The steering shaft's rotation becomes a piston's stroke through this part. Stations are in mm from the plane of its thrust bearing, positive toward the piston.

- Thrust bearing: 18 balls of 6 mm on an 18 radius, between two outer races of 38.5 bore.
- Valve sleeve: 27 bore, pushed on from the left up to −5, held by two 4 mm pins at −9.
- Valve rotor: two dogs, 6 wide on 22 diameter, reach in to −9 and must stop after 6° each way.
- Torsion bar: 8.97 diameter, ends at 16, cross pin 4 mm at 9.5.
- Piston: a 25 bore seal ring slides from 16 to 57; 6 mm balls on a 12.5 radius, lead 11.2, work from 69 to 124.

Hand steering without pressure brings 30 N m and 17 kN of thrust. Oil bath. 3,000 a year; the shop has no thread grinder.

Balls roll directly on this part in two places, so it is 16MnCr5, turned, case-hardened and ground. The helical track is cut before hardening and lapped after it, which avoids thread grinding.

Both grooves are pointed arches of 3.2 mm radius that touch the 6 mm balls at 45°. One groove in the 33.5 mm collar therefore takes thrust both ways. A relief of 18.6 mm diameter, just deeper than the track's floor, gives the track tool its run-out. The seal's shank is ground to 25 mm and ends before that relief.

The left end is a 27.015 mm stub, a light press in the sleeve that leaves its bore true. A slot 8.2 mm wide and 4.5 mm deep crosses it: the 6 mm dogs turn 6° before their corners meet its walls. A 9 mm blind bore takes the torsion bar, with cross holes for the pins.

The model, in CadQuery:

```python
"""Worm, along z with the piston's side up. The thrust bearing's plane, the brief's zero, is at z = -88."""

import cadquery as cq
from math import asin, cos, pi, radians, sin

LEAD = 11.2
BALL = 6
TRACK_R = 12.5
ARCH_R = 3.2
ARCH_END = 60
CIRCUIT_X = 8.5
RACE_SHIFT = (ARCH_R - BALL / 2) * cos(pi / 4)  # of each arc's centre from the ball's, along and across the axis
TRACK_SHIFT = RACE_SHIFT - 0.013  # the helix narrows the way by that much
RACE_W = 5
THRUST_X = -88
THRUST_R = 18
ROTOR_D = 22
VALVE_TRAVEL = 6
SLEEVE_X = (-129.5, THRUST_X - RACE_W)
STUB_D = 27
STUB_FIT = 0.015
DOG_W = 6
DOG_SLOT_X = -96.5
DOG_SLOT_W = ROTOR_D * sin(asin(DOG_W / ROTOR_D) + radians(VALVE_TRAVEL))
PIN_D = 4
DRIVE_PIN_X = -97
DRIVE_HOLE_R = 7
WORM_PIN_X = -78.5
BAR_BORE = 9
BAR_END_X = -72
SHANK_D, WORM_D, WORM_X, WORM_RELIEF_D, WORM_RELIEF_X, COLLAR_D = 25, 24, (-101, 40), 18.6, (-28.5, -22), 33.5
WORM_HEAD = [((STUB_D + STUB_FIT) / 2 - 0.4, WORM_X[0]), ((STUB_D + STUB_FIT) / 2, WORM_X[0] + 1), ((STUB_D + STUB_FIT) / 2, SLEEVE_X[1]),
             (COLLAR_D / 2, SLEEVE_X[1]), (COLLAR_D / 2, THRUST_X + 4)]
WORM_TAIL = [(SHANK_D / 2, WORM_RELIEF_X[0] - 1.2), (WORM_D / 2, WORM_RELIEF_X[0]), (WORM_D / 2, WORM_X[1] - 1), (WORM_D / 2 - 1, WORM_X[1])]


def arch(r, shift, z=0):
    """A groove's section for balls that run at radius r; it opens outward, and its shoulders fall away straight."""
    def spot(angle, beyond=0, end=1):
        return (r + shift - ARCH_R * cos(angle) + beyond * sin(angle),
                end * (ARCH_R * sin(angle) + beyond * cos(angle) - shift))

    shoulder = radians(ARCH_END)
    return (
        cq.Workplane("XZ", origin=(0, 0, z))
        .moveTo(*spot(shoulder, 2, -1))
        .lineTo(*spot(shoulder, 0, -1))
        .threePointArc(spot(pi / 4, 0, -1), spot(asin(shift / ARCH_R)))
        .threePointArc(spot(pi / 4), spot(shoulder))
        .lineTo(*spot(shoulder, 2))
        .close()
    )


def ball_track(turns):
    # turned to 0.01 and lapped after hardening, in place of thread grinding
    helix = cq.Workplane(obj=cq.Wire.makeHelix(LEAD, LEAD, TRACK_R))
    one = arch(TRACK_R, TRACK_SHIFT).sweep(helix, isFrenet=True)
    return [one.translate((0, 0, CIRCUIT_X + k * LEAD)) for k in turns]


worm = (
    cq.Workplane("XZ")
    .moveTo(0, WORM_X[0])
    .polyline(WORM_HEAD, includeCurrent=True)
    .lineTo(SHANK_D / 2 + 0.8, THRUST_X + 4)
    .tangentArcPoint((-0.8, 0.8))
    .polyline(WORM_TAIL, includeCurrent=True)
    .lineTo(0, WORM_X[1])
    .close()
    .revolve(360, (0, 0, 0), (0, 1, 0))
)
relief = (
    cq.Workplane("XY", origin=(0, 0, WORM_RELIEF_X[0]))
    .circle((SHANK_D + 1) / 2)
    .circle(WORM_RELIEF_D / 2)
    .extrude(WORM_RELIEF_X[1] - WORM_RELIEF_X[0])
)
worm = worm.cut(relief)
worm = worm.cut(arch(THRUST_R, RACE_SHIFT, THRUST_X).revolve(360, (0, 0, 0), (0, 1, 0)))
for turn in ball_track(range(-3, 4)):
    worm = worm.cut(turn)

end = cq.Workplane("XY", origin=(0, 0, WORM_X[0]))
worm = worm.cut(end.circle(BAR_BORE / 2).extrude(BAR_END_X + 1 - WORM_X[0]))
# the rotor's dogs stop against this slot
worm = worm.cut(end.box(COLLAR_D, DOG_SLOT_W, 2 * (DOG_SLOT_X - WORM_X[0])))
worm = worm.cut(cq.Workplane("XZ").center(0, WORM_PIN_X).circle(PIN_D / 2).extrude(COLLAR_D, both=True))
for side in (1, -1):
    drive_hole = (
        cq.Workplane("XZ", origin=(0, -side * DRIVE_HOLE_R, DRIVE_PIN_X))
        .circle(PIN_D / 2)
        .extrude(side * (COLLAR_D - DRIVE_HOLE_R))
    )
    worm = worm.cut(drive_hole)

result = worm
```
